An overhead-rail lifter gets its air hose and mains lead in loops from a carrier that slides inside the rail. Heights are from the rail's underside.
- The rail's tunnel has two flat ledges at 8 mm, reaching 27 mm each side of the middle, with a 12 mm slot between them. Its roof is at 80 and its walls are 30 each side.
- A cable clamp hangs below the rail from an M6 stud, 11 mm long.
- The trolley pushes the carrier with a 14 mm rubber bumper, centred at 65 mm height and 6.5 mm off the middle. The other end meets a flat end stop that spans 50 to 79.5 mm.
- Knocks of 2 kN pass straight through.
- Hose and lead weigh up to 2 kg and pull sideways.
- Length eats travel: 120 mm at most.
- It enters from the rail's open end; 100 a year.

The carrier is wide above the slot, narrow in it and wide again below. Printed in PA12 it is one piece, with no mould for 100 a year, and nylon slides on the aluminium ledges without grease.

A foot 100 long and 48 wide rests on both ledges and keeps it from tipping under the loops. The neck is 11.4 mm wide, which leaves 0.3 mm each side in the slot. The body rises to 79.5, 0.5 mm under the roof.

The bumper strikes between 58 and 72 mm, so the body is solid from 53 upwards. That band is 30 × 26.5 mm, and 2 kN puts 2.5 MPa on it on average. The bumper pushes 6.5 mm off the middle and 1.25 mm below the band's mid-height, which raises this to 6.5 MPa at one lower corner, and right under the bumper's face it is 13 MPa; PA12 stands about 45. Below the band a window takes out material that carries no knock.

Under the rail the shape swells to a rounded head. An 8 mm hole, 16 deep, takes a threaded M6 insert for the clamp's stud, because a thread in nylon would wear. The usual knurled brass M6 insert wants 8 mm; a 7 mm hole would be 1 mm too narrow for it.

The model, in FreeCAD:

```python
"""Hose carrier. Glides on the rail's ledges and carries a cable clamp; it is solid where it passes the trolley's knock on to the end stop."""

import math
import FreeCAD as App
import Part
from FreeCAD import Vector

RAIL_SLOT = 6
LEDGE = 8
ROOF = 80
CARRIER_L = 100
CARRIER_DROP = 44
BUMPER_Z = 65
X, Z = Vector(1, 0, 0), Vector(0, 0, 1)


def oblong(x0, x1, y0, y1, z, r):
    """A rectangle with rounded corners at height z, as a wire."""
    m = r * (1 - math.sqrt(0.5))
    arcs = [
        (Vector(x0, y0 + r, z), Vector(x0 + m, y0 + m, z), Vector(x0 + r, y0, z)),
        (Vector(x1 - r, y0, z), Vector(x1 - m, y0 + m, z), Vector(x1, y0 + r, z)),
        (Vector(x1, y1 - r, z), Vector(x1 - m, y1 - m, z), Vector(x1 - r, y1, z)),
        (Vector(x0 + r, y1, z), Vector(x0 + m, y1 - m, z), Vector(x0, y1 - r, z)),
    ]
    edges = []
    for arc, following in zip(arcs, arcs[1:] + arcs[:1]):
        edges.append(Part.Arc(*arc).toShape())
        edges.append(Part.LineSegment(arc[-1], following[0]).toShape())
    return Part.Wire(edges)


def block(x0, x1, y0, y1, z0, z1, r):
    return Part.Face(oblong(x0, x1, y0, y1, z0, r)).extrude(Vector(0, 0, z1 - z0))


end = CARRIER_L / 2
carrier = block(-end, end, -24, 24, LEDGE, LEDGE + 5, 5)
carrier = carrier.fuse(block(-end, end, -15, 15, LEDGE, ROOF - 0.5, 3))
window = block(8 - end, end - 8, LEDGE + 7, BUMPER_Z - 12, -16, 16, 5)
carrier = carrier.cut(window.rotated(Vector(0, 0, 0), X, 90))
carrier = carrier.fuse(block(-22, 22, 0.3 - RAIL_SLOT, RAIL_SLOT - 0.3, -2, LEDGE, 5)).removeSplitter()
levels = [(-1, 24, 12), (-27, 19, 11), (-34, 30, 19), (-38, 30, 19), (-CARRIER_DROP, 20, 14)]
carrier = carrier.fuse(Part.makeLoft([oblong(-a, a, -b, b, z, b - 2) for z, a, b in levels], True, True))
carrier = carrier.cut(Part.makeCylinder(8 / 2, 16, Vector(0, 0, -CARRIER_DROP), Z))  # for a knurled brass M6 insert

result = carrier
Part.show(result)
```
